- Job: holds the return spring of a limit switch's plunger, and keeps plunger and spring in the head when the head is taken off and turned.
- Datum: joint between head and body, x 0, positive into the head; mm.
- Head: socket 13.2 diameter, 4 deep. At top and bottom a recess at least 4 wide begins about 2.3 in and reaches at least 7.5 from the axis.
- Body: bore 13.2, narrowing to 13.0 at x -11. An O-ring pocket, 5.4 diameter, opens there and must be closed off.
- Spring: 9 outside, 0.9 wire; needs 11.4 from its seat to the plunger's flange at x 1.8. It pushes 13 N at rest, 24 N at full stroke.
- Plunger: flange 10 diameter with flats 8.6 apart facing top and bottom; stroke 4; stem up to 3.1 where it leaves the spring's seat.
- Fitted by a straight push, without tools. 100,000 a year.

A cup does all these jobs in one moulding. It is PBT-GF30 V0, which has the stiffness to hold 13 N on two small barbs.

The floor is 1.4 mm thick, from x -9.6 to -11. Its inside gives the spring its 11.4 mm and its outside closes the O-ring's pocket. A 3.3 mm hole clears the stem. The 10.4 mm bore clears the plunger's flange.

Two barbs stand 0.5 mm proud, with a 25° lead-in, and catch about 0.4 mm behind the head's ledges. Slits 1.2 mm wide free their arms over 9.5 mm behind the barbs. An arm 1.3 mm thick bent by 0.42 mm is strained by 1.5 x 1.3 x 0.42 / 9.5² = 0.9 percent. The barbs sit at top and bottom, where the plunger's flats leave the arms room to bend inward.

The outside tapers by 0.5° both ways from the barbs' backs, where the mould parts.

The model, in FreeCAD:

```python
"""Guide. Clips into the head, so that plunger and spring stay there when the head is lifted off and turned."""

import math

import FreeCAD as App
import Part
from FreeCAD import Vector

DRAFT = 0.5
PLAY = 0.2
EDGE_R = 0.5
GUIDE_D = 13
GUIDE_BORE = 10.4
GUIDE_X = (-11, 3.7)
GUIDE_FLOOR = 1.4
CATCH_X, CATCH_L, CATCH_W, BARB = 2.5, 9.5, 3.6, 0.5
STEM_D = 3
WALL = 1.2
SEAM_ANGLE = 25  # puts the seams of the cones in a slit, so that they don't split the arms


def cone(x1, x2, r, draft):
    """A cone on the plunger's axis, with radius r at x1, narrowing towards x2."""
    length = abs(x2 - x1)
    r2 = r - length * math.tan(math.radians(draft))
    shape = Part.makeCone(r, r2, length, Vector(x1, 0, 0), Vector(x2 - x1, 0, 0))
    return shape.rotated(Vector(0, 0, 0), Vector(1, 0, 0), SEAM_ANGLE)


def slab(x1, x2, y, width, draft):
    """An upright slab centred on y, with its full width at x1, narrowing towards x2."""
    w1 = width / 2
    w2 = w1 - abs(x2 - x1) * math.tan(math.radians(draft))
    outline = Part.makePolygon(
        [
            Vector(x1, y - w1, -GUIDE_D),
            Vector(x2, y - w2, -GUIDE_D),
            Vector(x2, y + w2, -GUIDE_D),
            Vector(x1, y + w1, -GUIDE_D),
            Vector(x1, y - w1, -GUIDE_D),
        ]
    )
    return Part.Face(outline).extrude(Vector(0, 0, 2 * GUIDE_D))


guide = cone(CATCH_X, GUIDE_X[0], GUIDE_D / 2, DRAFT)
guide = guide.fuse(cone(CATCH_X, GUIDE_X[1], GUIDE_D / 2, DRAFT))

barb_r = GUIDE_D / 2 + BARB
barbs = cone(CATCH_X, GUIDE_X[1], barb_r, 25).common(  # two barbs
    slab(CATCH_X, GUIDE_X[1], 0, CATCH_W - PLAY, 25)
)
slits = [  # slits free their arms
    slab(GUIDE_X[1], CATCH_X - CATCH_L, side * (CATCH_W + WALL) / 2, WALL, DRAFT)
    for side in (-1, 1)
]
bore = cone(GUIDE_X[1], GUIDE_X[0] + GUIDE_FLOOR, GUIDE_BORE / 2, DRAFT)
floor_edge = min(bore.Edges, key=lambda edge: edge.CenterOfMass.x)
bore = bore.makeFillet(EDGE_R, [floor_edge])

guide = guide.fuse(barbs)
for slit in slits:
    guide = guide.cut(slit)
guide = guide.cut(bore)

stem_hole = Part.makeCylinder(
    (STEM_D + 1.5 * PLAY) / 2,
    GUIDE_X[1] - GUIDE_X[0] + 2,
    Vector(GUIDE_X[0] - 1, 0, 0),
    Vector(1, 0, 0),
)

result = guide.cut(stem_hole).removeSplitter()
Part.show(result)
```
